A battery module's left end is sealed by a plate with a relief valve. We want the outer cover that hides this plate and lets a failing cell's gas out toward the rear. Sizes in mm: from the centre line, up from the unit below, out from the module's tube.

- Tube: 297 deep, 2 to 233 high. Leave a seam of 1 and stand 0.5 proud. The tower's end face lies 15.5 out.
- Plate: M4 posts at ±128, 22.5 and 212.5 high, end 12 out.
- Valve: 110 to the rear, 165 high, 58 across corners, 13 out, bore 34. No water jet may hit it directly.
- Handles: 130 wide, 4 to 11 out. The module's own rises through the top edge; the one below enters at the bottom and guides the module down. An M5 screw from outside locks into it on the centre line, 37.5 high.

The cover bears no weight. It stands outdoors, and 250,000 a year are needed.

Gas has to get out, water must not strike the valve, and two handles pass the rim. A drawn pan of 1 mm galvanised DX51D, powder coated, suits 250,000 a year. It is 298 x 232 mm and runs from 1 to 15.5 mm out.

- **Gas slots.** Six slots of 40 x 4 mm give 6 x 156.6 = 940 mm², a little more than the valve's 34 mm bore with 908 mm². They lie to the rear, 70 to 120 mm high. The top one ends 14 mm below the valve, so a jet straight through a slot meets the plain plate; jets slanting steeply upward are to be tested.
- **Notches.** The rim is cut away 132 mm wide at top and bottom, 1 mm more than the handle at each end. The cut reaches 12.2 mm out, 1.2 mm past the handle's face.
- **Screw seats** are sunk 2.5 mm. The four outer ones rest on the posts. The middle one stops 1 mm short of the lower handle, and its screw springs the sheet in to it.

CAD program (CadQuery, mm):

```python
"""Vent cover."""

import math

import cadquery as cq

WIDTH = 585
DEPTH = 298
PITCH = 233
GAP = 2  # the dark seam between two units
CLEAR = {3: 3.4, 4: 4.5, 5: 5.5, 6: 6.6, 8: 9, 10: 11}  # clearance holes
SHELL_L = 554
SHELL_D = 297
COVER_T, COVER_SEAM, COVER_PROUD, COVER_R, COVER_EDGE = 1, 1, 0.5, 6, 4
END_W = (WIDTH - SHELL_L) / 2
RECESS, RECESS_RADII, RECESS_BEND = 2.5, (6.5, 10.5, 13), 2  # dimples that sink the screw heads
COVER_SCREW_IN = 20.5
SPONGE_SET = 2
PLATE_T = 1.5
PLATE_OUT = SPONGE_SET + PLATE_T
VALVE_AT = (-110, 165)
GAS_SLOT, GAS_SLOTS = (40, 4), [(VALVE_AT[0], 70 + 10 * k) for k in range(6)]  # vent gas leaves by the rear of the left cover
HANDLE_W = 130
HANDLE_T = 7.5
JOINT_Z = 37.5
NOTCH_W, NOTCH_OUT = HANDLE_W + 2, PLATE_OUT + HANDLE_T + 1.2  # where a handle passes a cover's rim


def cover_screws(height):
    x, y = SHELL_D / 2 - COVER_SCREW_IN, (height - GAP) / 2 - COVER_SCREW_IN
    middle = (height + GAP) / 2
    return [(-x, middle - y), (x, middle - y), (-x, middle + y), (x, middle + y)]


def pan_form(height, inset):
    """The rounded block that bounds the pan, outside or (inset by its thickness) inside."""
    width, length = DEPTH - 2 * inset, height - GAP + 2 * COVER_PROUD - 2 * inset
    return (
        cq.Workplane("XY", origin=(0, (height + GAP) / 2, COVER_SEAM))
        .rect(width, length)
        .extrude(END_W - inset - COVER_SEAM)
        .edges("|Z")
        .fillet(COVER_R - inset)
        .faces(">Z")
        .edges()
        .fillet(COVER_EDGE - inset)
    )


def screw_seat(hole):
    """A sunk seat of sheet COVER_T thick, with bends of inside radius RECESS_BEND."""
    floor, slope, edge = RECESS_RADII
    angle = math.atan2(RECESS, slope - floor)
    k = math.tan(angle / 2)
    mitre = COVER_T / 2 * k
    top, bottom = END_W, END_W - COVER_T
    inner, outer = RECESS_BEND * k, (RECESS_BEND + COVER_T) * k  # from a corner to the ends of its bend
    c, s = math.cos(angle), math.sin(angle)
    return (
        cq.Workplane("XZ")
        # underside, outward
        .moveTo(hole / 2, bottom - RECESS)
        .lineTo(floor + mitre - outer, bottom - RECESS)
        .tangentArcPoint((floor + mitre + outer * c, bottom - RECESS + outer * s), relative=False)
        .lineTo(slope + mitre - inner * c, bottom - inner * s)
        .tangentArcPoint((slope + mitre + inner, bottom), relative=False)
        .lineTo(edge, bottom)
        # top side, inward
        .lineTo(edge, top)
        .lineTo(slope - mitre + outer, top)
        .tangentArcPoint((slope - mitre - outer * c, top - outer * s), relative=False)
        .lineTo(floor - mitre + inner * c, top - RECESS + inner * s)
        .tangentArcPoint((floor - mitre - inner, top - RECESS), relative=False)
        .lineTo(hole / 2, top - RECESS)
        .close()
        .revolve(360, (0, 0, 0), (0, 1, 0))
    )


def cover_pan(height, notches):
    """A shallow drawn pan with sunk screw seats; its rim is notched where a handle passes."""
    pan = pan_form(height, 0).cut(pan_form(height, COVER_T))
    for hole, at in ((CLEAR[4], cover_screws(height)), (CLEAR[6], [(0, JOINT_Z)])):
        openings = (
            cq.Workplane("XY", origin=(0, 0, END_W - COVER_T))
            .pushPoints(at)
            .circle(RECESS_RADII[2] - 0.5)
            .extrude(COVER_T)
        )
        pan = pan.cut(openings)
        seat = screw_seat(hole)
        for x, y in at:
            pan = pan.union(seat.translate((x, y, 0)))
    rim_notches = (
        cq.Workplane("XY")
        .pushPoints([(0, y) for y in notches])
        .rect(NOTCH_W, 2 * COVER_EDGE)
        .extrude(NOTCH_OUT)
    )
    return pan.cut(rim_notches)


gas_slots = (
    cq.Workplane("XY", origin=(0, 0, END_W - COVER_T))
    .pushPoints(GAS_SLOTS)
    .slot2D(*GAS_SLOT)
    .extrude(COVER_T)
)

result = cover_pan(PITCH, (GAP, PITCH)).cut(gas_slots)
```
